To change the syringe in a handheld dispenser, the user's thumb pushes this knob 14 mm along the housing's back, with up to 15 N either way. The housing is 32 mm wide with 11 mm back corners and a 1.8 mm wall; an 8.3 mm slot in it begins 3.5 mm above the knob's screw when the knob is up, and that end must stop it. Through the slot the knob joins an inner slider, whose face lies 1.9 mm below the housing's back, by one 2 mm self-tapping screw that reaches 4.4 mm past that face. With the knob up, a piston collar of 7.5 mm passes through the slot from 7.9 mm below the screw; with it down, nothing may pass the housing's end, 24.5 mm below the screw's upper position. Yearly need: 8,000.

The thumb needs a high, broad rest, and the knob must not bind on the housing. It is a saddle of PC-ABS, 29.4 mm wide and 17 long, that follows the back corners with 0.15 mm of clearance and rises to a crest 9.5 mm above the back. The crest gives the thumb a face to push in both directions.

Injection moulding forms the saddle and a hollow under the crest from the same side, which keeps the skin there at about 2 mm. Inside stand a 4.2 mm screw boss with a cross web and two ribs. They reach through the slot to the slider, so that the screw clamps knob on slider and not on the wall. The ribs leave 0.2 mm to the slot's sides, guide the knob, and meet the slot's end as the upper stop.

From 7 mm below the screw the skin has an 8.3 mm notch, through which the piston collar passes. A 9 mm wide tongue runs ahead of the saddle.

CAD program (build123d, mm):

```python
"""Lock knob, drawn pushed up. X runs down the housing, with the knob's screw at 155.5; Y runs out through the housing's back, which lies at 43; Z runs across."""

import math
from build123d import *

DEPTH = 43
GRIP_W = 32
REAR_R = 11
WALL, DRAFT, RIB_DRAFT = 1.8, 1, 0.6
SEAM = 20.5
SIDES = (1, -1)
PILOT = 1.6
BOSS_D = 4.2
ANVIL_X = 162.8
STEM_SLOT = 8.3
KNOB_Y = 39
KNOB_W = 29.4
KNOB_FLAT = 9.4
KNOB_ROWS = [(149, 44.2), (151, 46.4), (153.3, 50.4), (155.8, 52.5), (158.4, 50.8), (160.8, 47.6), (162.8, 45.4), (164.4, 44.5), (166, 44.2)]  # x, top
KNOB_CORE = [(152, 43), (153.7, 47.6), (155.9, 50.2), (158.2, 47.9), (160.8, 43)]
KNOB_SCREW_X, GATE_X = 155.5, 152
SLIDER_END = 162.6
SLIDER_BACK = DEPTH - WALL - 0.1


def tan(degrees):
    return math.tan(math.radians(degrees))


def across(points, width=50):
    """A side profile (x, y), drawn out across the body."""
    return Solid.extrude(Face(Wire.make_polygon([(x, y, -width / 2) for x, y in points])), (0, 0, width))


def rib(x0, x1, z, width, tip, root, draft=RIB_DRAFT):
    """A block along Y that has its sizes at the tip and grows toward its root."""
    high = abs(root - tip)
    grow = high * tan(draft)
    wedge = Solid.make_wedge(x1 - x0, high, width, -grow, -grow, x1 - x0 + grow, width + grow)
    return Pos(x0, tip, z) * Rot(X=180 * (root < tip)) * Pos(0, 0, -width / 2) * wedge


def post(x, z, d, tip, root, draft=RIB_DRAFT):
    """The same, round; without draft, a hole."""
    high, plane = abs(root - tip), Plane((x, tip, z), z_dir=(0, root - tip, 0))
    return Solid.make_cone(d / 2, d / 2 + high * tan(draft), high, plane) if draft else Solid.make_cylinder(d / 2, high, plane)


def section(x, half, front, deep, wide, rear, radius):
    """The outline across the body: round corners, and sides that lean in from the seam."""
    edges, widest = [], SEAM + 0.1
    for s in SIDES:
        def point(y, inward=0):
            return Vector(x, y, s * (half - tan(DRAFT) * abs(y - widest) - inward))
        corners = [point(front, wide), point(front), point(front + deep)], [point(rear - radius), point(rear), point(rear, radius)]
        edges += [Edge.make_bezier(*corner, weights=[1, 0.71, 1]) for corner in corners]
        edges += [Edge.make_line(corners[0][2], point(widest)), Edge.make_line(point(widest), corners[1][0])]
    return Wire(edges + [Edge.make_line(p, (x, p.Y, -p.Z)) for p in (corners[0][0], corners[1][2])])


def fin(rows, width):
    """The knob's skin: a saddle over the back's corners that rises to a thumb rest."""
    wires = []
    for x, top in rows:
        shoulder = width / 2 - 3.7 + 0.4 * (top - rows[0][1])
        arcs = [Edge.make_bezier((x, KNOB_Y, s * width / 2), (x, top, s * shoulder), (x, top, s * KNOB_FLAT / 2), weights=[1, 0.89, 1]) for s in SIDES]
        wires.append(Wire(arcs + [Edge.make_line(arcs[0] @ k, arcs[1] @ k) for k in (0, 1)]))
    return Solid.make_loft(wires)


start, end = KNOB_ROWS[0][0], KNOB_ROWS[-1][0]
with BuildPart() as hollow:
    add(Solid.extrude(Face(section(start - 9, GRIP_W / 2 + 0.15, 5, 2, 2, DEPTH + 0.15, REAR_R + 0.15)), (40, 0, 0)))
    add(fin(KNOB_CORE, KNOB_W - 4.4))
    keys = [rib(GATE_X, SLIDER_END - 1, s * (STEM_SLOT / 2 - 0.75), 1.1, SLIDER_BACK, 52) for s in SIDES]
    add([*keys, post(KNOB_SCREW_X, 0, BOSS_D, SLIDER_BACK, 52), rib(KNOB_SCREW_X - 1.4, KNOB_SCREW_X + 1.4, 0, STEM_SLOT - 1.5, SLIDER_BACK, 52)], mode=Mode.SUBTRACT)
with BuildPart() as knob:
    add(fin(KNOB_ROWS, KNOB_W))
    add(across([(start + 0.05, KNOB_Y - 1), (end - 0.05, KNOB_Y - 1), (end - 0.3, 55), (start + 0.3, 55)]), mode=Mode.INTERSECT)
    add(rib(ANVIL_X - 0.3, end + 1, 0, STEM_SLOT, DEPTH - 1, 55), mode=Mode.SUBTRACT)  # lets the piston head pass
    add(across([(start - 4.5, DEPTH), (start + 1, DEPTH), (start + 1, DEPTH + 1.35), (start - 3.5, DEPTH + 1.2)], 9))  # tongue
    add(hollow.part, mode=Mode.SUBTRACT)
    add(post(KNOB_SCREW_X, 0, PILOT, SLIDER_BACK - 1, 48.5, 0), mode=Mode.SUBTRACT)

result = knob.part
```
